This piece is the frame of a one-hand plier stapler: upper grip, head and lower jaw. Measured from the pivot axis, the anvil's underside passes 8.2 mm ahead and 18 mm below, and falls 5.5° forward; from that point the anvil runs 41.3 mm forward, is 18.1 mm wide and 1.2 mm thick, and has side tabs 2.8 mm long, sunk 0.6 mm, centred 23.8 mm along. Its two pockets, 35 mm along and 4.1 mm either side of the middle, bulge 1.4 mm below the underside. An 18.0 mm wide lever and an 18.1 mm wide nose, whose face is 47 mm ahead, swing inside; the nose stops against the roof 15 mm above the pivot. The pivot pin is 4 mm, with a 3 mm tail. Driving puts 280 N down on the anvil 35 mm along, about 450 N up on the pivot and 170 N down on the grip, 72 mm behind. Paper must enter 30 mm past the staple line. Hands are damp; 200,000 are needed a year.

One S355 pressing, 1.5 mm thick, carries the load from jaw to grip without a joint. At the throat the two cheeks are 9.5 mm deep, so 280 × 35.2 / 45 mm³ gives 219 MPa, under the 355 MPa at which the steel yields. The throat ends in a 2.2 mm radius because the stress gathers there.

The cheeks stand 18.5 mm apart, leaving 0.5 mm for the lever and 0.4 mm for the nose. The near cheek's end folds across the jaw as an apron under the anvil's tip. A ledge pressed 0.8 mm from the far cheek supports the other side. Seats in both cheeks take the anvil's tabs, and their soft sides are staked over them.

The pivot holes differ, 4.3 mm and 3.3 mm, so the pin's shoulder can seat on the far cheek. The grip is drawn with 6 mm edges for the hand. The blank and apron come from a progressive die; drawing, trimming and piercing follow, then enamel.

CAD program (CadQuery, mm):

```python
"""Body."""

from math import atan2, cos, pi, radians, sin, sqrt, tan
import cadquery as cq

CHANNEL_W = 13.1
BODY_T = 1.5
ANVIL_T = 1.2
LEVER_T = 1.5
MAG_T = 0.8
PLATED_PLAY = 0.3
PAINTED_PLAY = 0.5
MAG_W = CHANNEL_W + 2 * MAG_T
LEVER_W = MAG_W + PLATED_PLAY + 2 * LEVER_T
OPENING = LEVER_W + PAINTED_PLAY
BODY_W = OPENING + 2 * BODY_T
FRONT, ROOF, CHIN = -47, 16.5, -12.7
HEAD_L, GRIP_R = 70.4, 6
HEAD_R = 1.5 * BODY_T  # the least that the sheet folds to
GRIP_ARCS = [(12, 20), (85, -13), (170, -22.3)]  # radius and turn of crease, neck and grip
GRIP_RIM = [(42, 15), (69, 17), (90, 15.4), (105, 12.3), (114, 11.3), (123, 13.5)]
BELLY, CHEEK_R, NAPE = [(-12, -26.8), (19, -27.5)], 9.8, [(29, 1), (31.5, 8.3), (35.5, 13)]
THROAT_X, THROAT_Z, THROAT_R = -8.2, -15.1, 2.2
JAW_Z, JAW_SLOPE, JAW_L, JAW_H = -18, 5.5, 38.5, 5.8
CREST, KNUCKLE, STEP = (-26, ANVIL_T), (-36.3, 0.9), (-36.5, 0)  # the cheeks' top edge, down to the anvil's tip
APRON_W, APRON_R, APRON_LEAN, TOE_R, SEAT_PLAY, SEAT_R = 14, 3, 9, 2, 0.5, 0.4
APRON_LAND, APRON_DROP = 3.4, 1  # the apron carries the anvil beside the near pocket
LEDGE_X, LEDGE_L, LEDGE_H, LEDGE_IN = -30, 4.5, 1.6, 0.8  # a ledge carries it behind the far one
ANVIL_TIP = -41.3
TAB_X = -23.8
TAB_L = 2.8
TAB_DROP = 0.6
RIVET_D = 4
TAIL_D = 3
COATED_PLAY = 0.3
JAW = cq.Location((THROAT_X, 0, JAW_Z), (0, -JAW_SLOPE, 0))
APRON = JAW * cq.Location((APRON_R - JAW_L, 0, 0), (0, JAW_SLOPE - APRON_LEAN, 0))  # at the top of its fold


def path(start, way, moves):
    """Tangent edges from start: a number is a straight, a pair is a radius and a turn."""
    at, way, edges = cq.Vector(start), cq.Vector(way), []
    for move in moves:
        if isinstance(move, tuple):
            radius, turn = move[0], radians(move[1])
            heading = atan2(way.y, way.x) + turn / 2
            chord = 2 * radius * sin(abs(turn) / 2)
            edge = cq.Edge.makeTangentArc(at, way, at + cq.Vector(cos(heading), sin(heading), 0) * chord)
        else:
            edge = cq.Edge.makeLine(at, at + way * move)
        edges.append(edge)
        at, way = edge.endPoint(), edge.tangentAt(1)
    return edges


def bend(before, corner, after, r):
    """Both ends of the arc that rounds a corner with radius r."""
    corner = cq.Vector(corner)
    ways = [(cq.Vector(p) - corner).normalized() for p in (before, after)]
    reach = r / tan(ways[0].getAngle(ways[1]) / 2)
    return [(corner + way * reach).toTuple()[:2] for way in ways]


def arch(plane, r, inset):
    w, r = BODY_W / 2 - inset, r - inset
    return (
        cq.Workplane(plane)
        .moveTo(-w, -56)
        .lineTo(w, -56)
        .lineTo(w, -inset - r)
        .tangentArcPoint((-r, r))
        .lineTo(r - w, -inset)
        .tangentArcPoint((-r, -r))
        .close()
    )


def body_form(inset):
    """The body's untrimmed form: square head, crease, neck, round grip and domed end."""
    edges = path((FRONT - 15, ROOF), (1, 0), [HEAD_L + 15, *GRIP_ARCS])
    head, crease, neck, grip = [edge.moved(cq.Plane.named("XZ").location) for edge in edges]

    def across(edge, u):
        return cq.Plane(edge.positionAt(u), (0, 1, 0), edge.tangentAt(u))

    neck_arches = [
        arch(across(neck, k / 4), HEAD_R + (GRIP_R - HEAD_R) * sin(k * pi / 8) ** 1.5, inset).val() for k in range(5)
    ]
    w, r = BODY_W / 2 - inset, GRIP_R - inset
    dome = (
        cq.Workplane(across(grip, 1))
        .moveTo(0, -inset)
        .lineTo(r - w, -inset)
        .tangentArcPoint((-r, -r))
        .lineTo(-w, -56)
        .lineTo(0, -56)
        .close()
        .revolve(180, (0, 0), (0, 1))
    )
    return (
        arch(across(head, 0), HEAD_R, inset)
        .sweep(head)
        .union(arch(across(crease, 0), HEAD_R, inset).sweep(crease))
        .union(cq.Workplane(obj=cq.Solid.makeLoft(neck_arches)))
        .union(arch(across(grip, 0), GRIP_R, inset).sweep(grip))
        .union(dome)
    )


def body_side():
    jaw = [JAW * cq.Location((x, 0, z)) for x, z in (CREST, KNUCKLE, STEP)]
    jaw += [
        APRON * cq.Location((x, 0, z))
        for x, z in ((-APRON_R, APRON_R * tan(radians(APRON_LEAN - JAW_SLOPE))), (-APRON_R, -JAW_H), (0, -JAW_H))
    ]
    jaw = [(x, z) for x, _, z in (p.toTuple()[0] for p in jaw)]
    upper, lower = ((THROAT_X, THROAT_Z + s * THROAT_R) for s in (1, -1))
    chin = bend((FRONT, 2 * ROOF), (FRONT, CHIN), upper, 1.5)
    crest = bend(lower, jaw[0], jaw[1], 1)
    knuckle = bend(jaw[0], jaw[1], jaw[2], 1)
    belly = cq.Edge.makeThreePointArc(*[cq.Vector(p) for p in (jaw[-1], *BELLY)])
    corner = path(belly.endPoint(), belly.tangentAt(1), [(CHEEK_R, 94)])[0]
    back = (cq.Vector(NAPE[0]) - corner.endPoint()).normalized()
    rim = cq.Edge.makeSpline([cq.Vector(p) for p in GRIP_RIM])
    return (
        cq.Workplane("XZ", origin=(0, BODY_W, 0))
        .moveTo(FRONT, 2 * ROOF)
        .lineTo(*chin[0])
        .tangentArcPoint(chin[1], relative=False)
        .lineTo(*upper)
        .threePointArc((THROAT_X + THROAT_R, THROAT_Z), lower)
        .lineTo(*crest[0])
        .tangentArcPoint(crest[1], relative=False)
        .lineTo(*knuckle[0])
        .tangentArcPoint(knuckle[1], relative=False)
        .polyline(jaw[2:], includeCurrent=True)
        .threePointArc(*BELLY)
        .tangentArcPoint(corner.endPoint(), relative=False)
        .lineTo(*NAPE[0])
        .spline([*NAPE[1:], GRIP_RIM[0]], tangents=[back, rim.tangentAt(0)], scale=False, includeCurrent=True)
        .spline(GRIP_RIM[1:], includeCurrent=True)
        .lineTo(GRIP_RIM[-1][0], 2 * ROOF)
        .close()
        .extrude(2 * BODY_W)
    )


def apron():
    """The near cheek's end, which is folded across the jaw."""
    y, end, inner = APRON_R - BODY_W / 2, APRON_W - BODY_W / 2, APRON_R - BODY_T
    return (
        cq.Workplane(cq.Plane(APRON * cq.Location((0, 0, 1))))
        .moveTo(-APRON_R, end)
        .lineTo(-APRON_R, y)
        .threePointArc((-APRON_R * sqrt(0.5), y - APRON_R * sqrt(0.5)), (0, y - APRON_R))
        .lineTo(0, y - inner)
        .threePointArc((-inner * sqrt(0.5), y - inner * sqrt(0.5)), (-inner, y))
        .lineTo(-inner, end)
        .close()
        .extrude(-2 * JAW_H)
    )


def toe_slope():
    """The far cheek has no apron, and falls straight from the crest to its toe."""
    notch = cq.Workplane("XZ").polyline([CREST, (ANVIL_TIP, 2 * ANVIL_T), STEP]).close().extrude(-BODY_W)
    return cq.Workplane(obj=notch.val().moved(JAW))


staked = True

body = body_form(0).cut(body_form(BODY_T))
body = body.cut(
    cq.Workplane(cq.Plane(APRON * cq.Location((-2 * APRON_R, -BODY_W, 1 - 2 * JAW_H)))).box(
        2 * APRON_R, BODY_W, 2 * JAW_H, centered=False
    )
)
body = body.union(apron()).intersect(body_side()).cut(toe_slope())
body = body.cut(  # room for the anvil's pockets
    cq.Workplane(cq.Plane(APRON * cq.Location((-APRON_R, APRON_LAND - BODY_W / 2, -APRON_DROP)))).box(
        2 * APRON_R, APRON_W, 2 * APRON_DROP, centered=(True, False, False)
    )
)
corners = [
    body.edges(cq.selectors.NearestToPointSelector((APRON * cq.Location((x, y, -JAW_H))).toTuple()[0])).val()
    for x, y in ((BODY_T / 2 - APRON_R, APRON_W - BODY_W / 2), (-APRON_R, (BODY_W - BODY_T) / 2))
]
body = body.newObject(corners).fillet(TOE_R)

# The seats of the anvil's tabs; staking leans their sides in over the tabs' corners
foot, mouth = (TAB_L / 2 + s * SEAT_PLAY for s in (1, -1 if staked else 1))
seat = (
    cq.Workplane("XZ", origin=(0, BODY_W, 0))
    .polyline([(-foot, 0), (foot, 0), (mouth, 2 * ANVIL_T), (-mouth, 2 * ANVIL_T)])
    .close()
    .extrude(2 * BODY_W)
    .edges("|Y")
    .edges("<Z")
    .fillet(SEAT_R)
)
body = body.cut(cq.Workplane(obj=seat.val().moved(JAW * cq.Location((TAB_X, 0, -TAB_DROP)))))

if staked:  # the same stroke half-shears a ledge from the far cheek, tight under the anvil
    ledge, dent = (
        cq.Workplane(
            obj=cq.Workplane("XZ", origin=(LEDGE_X, width / 2, -LEDGE_H / 2))
            .slot2D(LEDGE_L, LEDGE_H)
            .extrude(LEDGE_IN)
            .val()
            .moved(JAW)
        )
        for width in (OPENING, BODY_W)
    )
    body = body.union(ledge).cut(dent)

for d, way in ((RIVET_D, 1), (TAIL_D, -1)):
    body = body.cut(cq.Workplane("XZ").circle((d + COATED_PLAY) / 2).extrude(way * BODY_W))

result = body
```
